- Last driving pinion of a small gearbox: it takes torque from a gear fixed on it and drives the output gear at 3:1.
- Datum: its rear end; positions run forward.
- Turns freely on a fixed, hardened 3 mm pin.
- Carries a 24-tooth gear, 2.4 mm wide with a 5.5 H6 bore, at 0 to 2.4 mm. The two must turn as one.
- Output gear: 36 teeth, module 0.5, 20°, shifted in by 0.4, at 3.25 to 8.25 mm, centre distance 12 mm.
- The housing wall is at 8.95 mm.
- Worst torque 0.33 N·m; 1,100 rpm at full speed.
- Greased for life, 8,000 needed a year.

A 3:1 ratio against 36 teeth means 12 teeth. Unshifted, so few teeth would be undercut, so they are shifted out by 0.4, which also matches the output gear.

The tooth force is 0.327/0.003 = 109 N. On 5 mm of contact that makes about 210 MPa at the root, repeated every turn, so the part is turned and hobbed from case-hardening steel.

The teeth are 6.3 mm long and overlap the output gear at both ends. The total length of 8.7 mm leaves 0.25 mm to the housing.

The hob runs the full length. The rear 2.4 mm is then ground to a 5.52 mm spigot, where low tooth stubs remain. These press into the gear's bore with at least 0.009 mm of interference. A small lead-in starts the press.

The bore is honed to 3.04 mm after hardening, for a greased running fit. About 1.05 mm of wall remains under the tooth roots.

CAD program (FreeCAD, mm):

```python
"""Long pinion."""

import math
import FreeCAD as App
import Part
from FreeCAD import Vector

CLUSTER_BORE = 3.04
SPIGOT_PRESS = 0.02
MODULE, BACKLASH = 0.5, 0.04
SHIFT = 0.4
PINION_TEETH = 12
WHEEL_W = 2.4
LONG_PINION = 6.3
PINION_SPIGOT = 5.5


def polar(radius, angle):
    return Vector(radius * math.cos(math.radians(angle)), radius * math.sin(math.radians(angle)), 0)


def slope(angle):
    return math.tan(math.radians(angle))


def turned(points):
    """A half section of (radius, z) points, to revolve about z."""
    corners = [Vector(r, 0, z) for r, z in points]
    return Part.Face(Part.makePolygon(corners + corners[:1]))


def gear_outline(teeth, shift):
    """Involute teeth of 20 degrees, one centred on +x. A hob rounds the roots by itself; sintered teeth take theirs from the die."""
    pitch_r = MODULE * teeth / 2
    base, tip, root = pitch_r * math.cos(math.radians(20)), pitch_r + MODULE * (1 + shift), pitch_r - MODULE * (1.25 - shift)
    involute = lambda r: math.tan(math.acos(base / r)) - math.acos(base / r)
    thickness = MODULE * (math.pi / 2 + 2 * shift * slope(20)) - BACKLASH
    half = lambda r: math.degrees(thickness / (2 * pitch_r) + involute(pitch_r) - involute(max(r, base)))
    radii, step = (base, (base + tip) / 2, tip), 360 / teeth
    edges = []
    for a in (k * step for k in range(teeth)):
        rising = [polar(r, a - half(r)) for r in radii]
        falling = [polar(r, a + half(r)) for r in reversed(radii)]
        start, end = a + half(base), a + step - half(base)
        edges.append(Part.Arc(*rising).toShape())
        edges.append(Part.makeLine(rising[-1], falling[0]))
        edges.append(Part.Arc(*falling).toShape())
        edges += Part.makePolygon([polar(base, start), polar(root, start), polar(root, end), polar(base, end)]).Edges
    return Part.Face(Part.Wire(edges))


width = LONG_PINION

spigot, length = (PINION_SPIGOT + SPIGOT_PRESS) / 2, WHEEL_W + width
pinion = gear_outline(PINION_TEETH, SHIFT).extrude(Vector(0, 0, length))
relief = turned([(spigot - 0.15, 0), (spigot, 0.3), (spigot, WHEEL_W), (2 * spigot, WHEEL_W), (2 * spigot, 0)])
# start the turn in a tooth gap, so that its seam splits no tooth
relief.rotate(Vector(0, 0, 0), Vector(0, 0, 1), 180 / PINION_TEETH)
pinion = pinion.cut(relief.revolve(Vector(0, 0, 0), Vector(0, 0, 1), 360))
pinion = pinion.cut(Part.makeCylinder(CLUSTER_BORE / 2, length))

result = pinion
Part.show(result)
```
